The lift mast of a reach truck is bolted between two upright members of its travelling carriage. Design one of them. Heights are above the floor, and lengths run forward from the front face of the carriage's cross beam.
- The member is welded to that face, which reaches from 75 to 295 mm high.
- The mast has a flat pad on each side, from 85 to 245 mm forward and 275 to 420 mm high. It holds four M20 threads at 120 and 210 mm forward, 315 and 385 mm high.
- Shims of 1 to 5 mm fill the gap, so the bolts need clearance.
- At full load each side takes 34 kN forward and 16 kN down at the middle of the bolts.
- The mast must come off again for repair. 600 a year.

The bolts sit high and forward of the weld, so both forces bend the member the same way. A deep plate on edge suits that: 20 mm S355, laser-cut.

Its rear edge starts at 100 mm and meets the beam over 195 mm of height. The moment about the weld's middle is 34 kN x 153 mm + 16 kN x 165 mm = 7.8 kN m. Divided by 126,750 mm³, and with 9 MPa of pull added, that makes about 70 MPa.

The plate backs the whole pad, up to 425 mm, so the clamped faces stay flat under the bolts. Holes of 22 mm give the M20 bolts 2 mm to find their threads once the shims are in. Below and ahead of the bolts the outline slopes back to the beam. The edges are broken by 0.3 mm, and the plate is painted with its weldment.

CAD program (CadQuery, mm):

```python
"""Mast cheek, seen from the side: x runs to the rear, with the beam's front face at x = 740, and y is the height above the floor."""

import cadquery as cq

EDGE_BREAK = 0.3
CHANNEL_W = 180
REACH_Z = (100, 270)
FRONT_BEAM = 740
MAST_X = 575
MAST_FRONT, MAST_BACK = MAST_X - CHANNEL_W / 2, MAST_X + CHANNEL_W / 2
CHEEK_T = 20


def outline(corners, t):
    """A sheet through corners (u, v) or (u, v, radius)."""
    sheet = cq.Workplane("XY").polyline([c[:2] for c in corners]).close().extrude(t)
    for u, v, radius in (c for c in corners if len(c) > 2):
        sheet = sheet.edges(cq.selectors.NearestToPointSelector((u, v, t / 2))).fillet(radius)
    return sheet


def span(half, middle=0):
    return middle - half, middle + half


def break_edges(part):
    """Chamfers the cut edges along both faces of a sheet, but not its round holes."""
    return part.faces("<Z or >Z").edges().chamfer(EDGE_BREAK)


MAST_BOLTS = [(x, z) for x in span(45, MAST_X) for z in (315, 385)]


def make_mast_cheek():
    part = outline([(MAST_FRONT - 30, 220, 10), (MAST_X + 50, REACH_Z[0], 40), (FRONT_BEAM, REACH_Z[0]), (FRONT_BEAM, 330),
                    (MAST_BACK + 10, 425, 15),
                    (MAST_FRONT, 425, 15), (MAST_FRONT - 30, 290)], CHEEK_T)
    part = break_edges(part)
    return part.faces(">Z").workplane(origin=(0, 0, CHEEK_T)).pushPoints(MAST_BOLTS).hole(22)


result = make_mast_cheek()
```
